The soft hand's palm is open at the back, where four fingers and five air couplings lie in it. Design what closes it and holds them down. Datum: x = 0 on the palm's back, positive into it; y from the thumb edge; z from the top.

Palm outline (y, z): 0/0, 0/−143, 56/−143, 56/−76, 80/−47, 80/0. Finger roots at y 13, 31, 49, 67 run from z −10.5 to −26.5, 14 wide in seats of 14.4, with their backs at x = 4 from z −15.5 down and at x = 5.5 above −14. Squeeze each by 0.3 mm, about 65 N. Above −10.5 their first cells stand 4 mm proud of the palm. The couplings, 7 across, have their backs at x = 3.5, z −112 to −127, y 11 to 45 in steps of 8.5. The fingers' tubes run to them in open 4 mm channels, which start under the roots at the same y.

Pilots for 2.5 x 12 screws, y/z: 3/−6, 3/−44, 3/−110, 3/−137, 77/−6, 77/−44, 53/−107, 53/−122, 53/−137. Ten a year, indoors; it comes off for repairs.

One plate can close the channels and press everything at once, if it has a pad for each thing. I print it in PLA on its outer face, pads upward, so it needs no support.

The plate is 5 mm thick and follows the palm's outline with R2 corners. Four notches, 14.4 mm wide and 10.5 deep, let the first cells through. The 3.6 mm teeth between them keep the cells apart, and at 5 mm they stand higher than the cells' 4.

The root pads are 14 x 15 mm. The outer two are 4.3 high, 0.3 more than the roots' depth, which gives the squeeze, and the middle two are 4.4. The coupling pads are 6 x 14 mm and 3.5 high, so they just touch the brass. All pads have 0.5 mm chamfers to find their seats.

Eleven 2.8 mm holes clear the screws, two more than the palm has pilots for. The four roots push with about 260 N. With the nine screws alone the span is 74 mm, and that's too much for the plate. As a PLA beam 36 mm wide and 5 thick (I = 375 mm⁴, E about 3300 MPa) it would bow about 1 mm under that load. Even if the pads stiffen it to half of that, it's more than the 0.3 mm squeeze, so the middle roots would keep a third of their 65 N at best.

So two more screws hold it at y 22 and 58, z −30, between the tube channels. I ask the palm's designer for a 2 mm pilot, 9.5 deep, at each. The middle span is then 36 mm, and two roots 9 mm in from its ends bow it by 0.05 mm. They also sit 9 mm above the screws, which about doubles that, so the two middle root pads are 4.4 high instead of 4.3. I'd still check the squeeze on the first one.

CAD program (CadQuery, mm):

```python
"""Back cover. In the palm's frame. Teeth stand between the root cells; pads press the roots and hold the couplings down."""

import cadquery as cq

WIDTH = 14
STRIP_T = 3
TAIL_L = 16
BOSS_STEP = 1.5
SEAT_PLAY = 0.2  # a side
SQUEEZE = 0.3  # of each root under its pad, about 65 N
BOW = 0.1  # of the plate at the two middle roots, whose pads are higher by as much
LEAD_IN = 0.5
COUPLING_D, COUPLING_L = 7, 15
NIPPLE_AF = 6
PALM_W = 80
PALM_L = 143
HEEL_Z, WRIST_Z = -47, -76
WRIST_W = 56
FINGER_GAP, FINGER_X, FINGER_Z = 18, 8.5, -10.5  # pitch of the row, its gripping face, and where its root cells begin
BACK_T = 5
COVER_R = 2
SCREW_EDGE = 3
KNUCKLE_SCREW, HEEL_SCREW = -6, -44
ROOT_SCREW = -30  # two between the tube channels, which keep the plate from bowing off the middle roots
THUMB_SIDE_SCREWS, FAR_SIDE_SCREWS = (-110, -137), (-107, -122, -137)  # in the wrist
PORT_GAP, PORT_DEEP = 8.5, 16  # the five couplings in the wrist
TAPPING_CLEAR = 2.8
SEAT_W = WIDTH + 2 * SEAT_PLAY
PRESS_Z = STRIP_T + BOSS_STEP - SQUEEZE
FINGER_YS = [PALM_W / 2 + (k - 1.5) * FINGER_GAP for k in range(4)]
LINE_X = FINGER_X - STRIP_T / 2
PORT_YS = [WRIST_W / 2 + (k - 2) * PORT_GAP for k in range(5)]
COUPLING_Z = PORT_DEEP + COUPLING_L - PALM_L
PALM_OUTLINE = [(0, 0), (0, -PALM_L), (WRIST_W, -PALM_L), (WRIST_W, WRIST_Z), (PALM_W, HEEL_Z), (PALM_W, 0)]
BACK_SCREWS = [(y, z) for y, zs in (
    (SCREW_EDGE, (KNUCKLE_SCREW, HEEL_SCREW, *THUMB_SIDE_SCREWS)),
    (PALM_W - SCREW_EDGE, (KNUCKLE_SCREW, HEEL_SCREW)),
    (WRIST_W - SCREW_EDGE, FAR_SIDE_SCREWS),
    (PALM_W / 2 - FINGER_GAP, (ROOT_SCREW,)),
    (PALM_W / 2 + FINGER_GAP, (ROOT_SCREW,))) for z in zs]

cover = (
    cq.Workplane("YZ")
    .polyline(PALM_OUTLINE).close()
    .extrude(-BACK_T)
    .edges("|X").fillet(COVER_R)
    .pushPoints([(y, 0) for y in FINGER_YS])
    .rect(SEAT_W, -2 * FINGER_Z)
    .cutBlind(-BACK_T)
)

# Root pads: the outer two, then the middle two
for ys, rise in (((FINGER_YS[0], FINGER_YS[3]), 0), ((FINGER_YS[1], FINGER_YS[2]), BOW)):
    pads = (
        cq.Workplane("YZ")
        .pushPoints([(y, FINGER_Z - TAIL_L / 2) for y in ys])
        .rect(WIDTH, TAIL_L - 2 * LEAD_IN)
        .extrude(FINGER_X - PRESS_Z + rise)
        .faces(">X").edges().chamfer(LEAD_IN)
    )
    cover = cover.union(pads)

coupling_pads = (
    cq.Workplane("YZ")
    .pushPoints([(y, COUPLING_Z - COUPLING_L / 2) for y in PORT_YS])
    .rect(NIPPLE_AF, COUPLING_L - 2 * LEAD_IN)
    .extrude(LINE_X - COUPLING_D / 2)
    .faces(">X").edges().chamfer(LEAD_IN)
)
screw_holes = (
    cq.Workplane("YZ")
    .pushPoints(BACK_SCREWS)
    .circle(TAPPING_CLEAR / 2)
    .extrude(-BACK_T)
)

result = cover.union(coupling_pads).cut(screw_holes)
```
